If the software limits fail, a press ram runs into the forward end of its travel at up to 36 kN, the drive's peak thrust. This part must stop it without damage.

It sits in a tube of 90 mm bore, against a steel shoulder with a 66 mm hole. A 14 mm keyway interrupts the shoulder. All distances are from the shoulder's near face. At the end of the normal stroke, the housing that moves with the ram has its flat face, 88 mm across but cut off straight on one side at 40 mm from the axis, 12 mm short of the shoulder. Contact should come 2 mm later. A nose of 60 mm diameter reaches 12.5 mm ahead of that flat face and passes through the shoulder. A fixed spline nut begins 6.5 mm beyond the datum, and the nose must never hit it.

Expect grease and a little oil mist. Quantity: 300 a year.

Contact 2 mm after a gap of 12 mm makes the ring 10 mm thick. The nose then has 10 + 6.5 - 12.5 = 4 mm to go before it meets the spline nut, and that is all the squeeze I can allow.

I chose polyurethane of 95 Shore A, cut from sheet. At 66 mm inside and 87 mm outside it has 2,520 mm², so 36 kN gives 14 N/mm², and nearer 16 because the keyway leaves 14 mm of it unbacked and the cut side of the housing's face misses another 80 mm². I estimate that this squeezes it by a quarter, or 2.5 mm, which has to be tested.

Rubber keeps its volume, so it needs room to spread. Squeezed by a quarter, its section grows to about 3,360 mm². Between the 60 mm nose and the 90 mm bore there are 3,530 mm², which it would fill at a squeeze of 2.9 mm. A ring that filled the bore and touched the nose would have nowhere to go, and would be far stiffer.

CAD program (CadQuery, mm):

```python
"""Front stop ring."""

import cadquery as cq

FRONT_STOP_BORE, FRONT_STOP_D, FRONT_STOP_T = 66, 87, 10

result = (
    cq.Workplane("XY")
    .circle(FRONT_STOP_D / 2)
    .circle(FRONT_STOP_BORE / 2)
    .extrude(FRONT_STOP_T)
)
```
